- Carries a cutting disc, 250 across, that runs in the soil beside a vine row.
- Datum: the disc's axle, which is horizontal and square to the travel.
- The axle has an M20 stud, 47 long, held by a lock nut 24 high.
- On the nut's side the end of a 60 × 60 steel tube is welded on, centred 335 above the axle.
- Peak load, on a stone, at the disc's lower edge, 125 below the axle: 1.5 kN rearward or 1 kN sideways.
- At normal depth the axle runs 75 above the ground; this part should stay out of the soil.
- Stones, wet earth, washing.
- Two per tractor, 120 a year.

The sideways pull settles the thickness. Measured at the tube's lower edge, 305 above the axle, its lever is 430, which makes 430 N m. A flat bar of 72 × 20 then sees 90 MPa. The rearward 1.5 kN meets the 72 mm depth and gives only 37 MPa. S355 carries both and welds straight to the tube.

The stud allows 23 mm at most under its nut, so 20 mm fits.

The shank is one laser-cut plate with a 21 mm hole for the stud. Its foot ends 40 below the axle with R30 corners, so that it clears the ground by 35 at normal depth and sheds weeds. The top runs on to 450 above the axle.

CAD program (build123d, mm):

```python
"""Disc shank."""

from build123d import *

CLEAR = {3: 3.4, 4: 4.5, 5: 5.5, 6: 6.6, 8: 9, 10: 11, 12: 13.5, 16: 17.5, 20: 21}  # ISO 273 clearance holes
SHANK_T = 20


def outline(points):
    """A face from corners (x, y) or (x, y, radius)."""
    if sum(a[0] * b[1] - a[1] * b[0] for a, b in zip(points, [*points[1:], points[0]])) < 0:
        points = points[::-1]
    with BuildSketch() as sketch:
        Polygon(*[p[:2] for p in points], align=None)
        for x, y, radius in (p for p in points if len(p) > 2):
            fillet(sketch.vertices().sort_by_distance((x, y, 0))[0], radius)
    return sketch.sketch


shape = [(-36, -40, 30), (36, -40, 30), (36, 450, 5), (-36, 450, 5)]
thickness = SHANK_T
holes = [(CLEAR[20], [(0, 0)])]
windows = ()

with BuildPart() as part:
    with BuildSketch():
        add(outline(shape) if isinstance(shape, list) else shape)
        for corners in windows:
            add(outline(corners), mode=Mode.SUBTRACT)
        for diameter, centres in holes:
            with Locations(*centres):
                Circle(diameter / 2, mode=Mode.SUBTRACT)
    extrude(amount=thickness / 2, both=True)

result = part.part
```
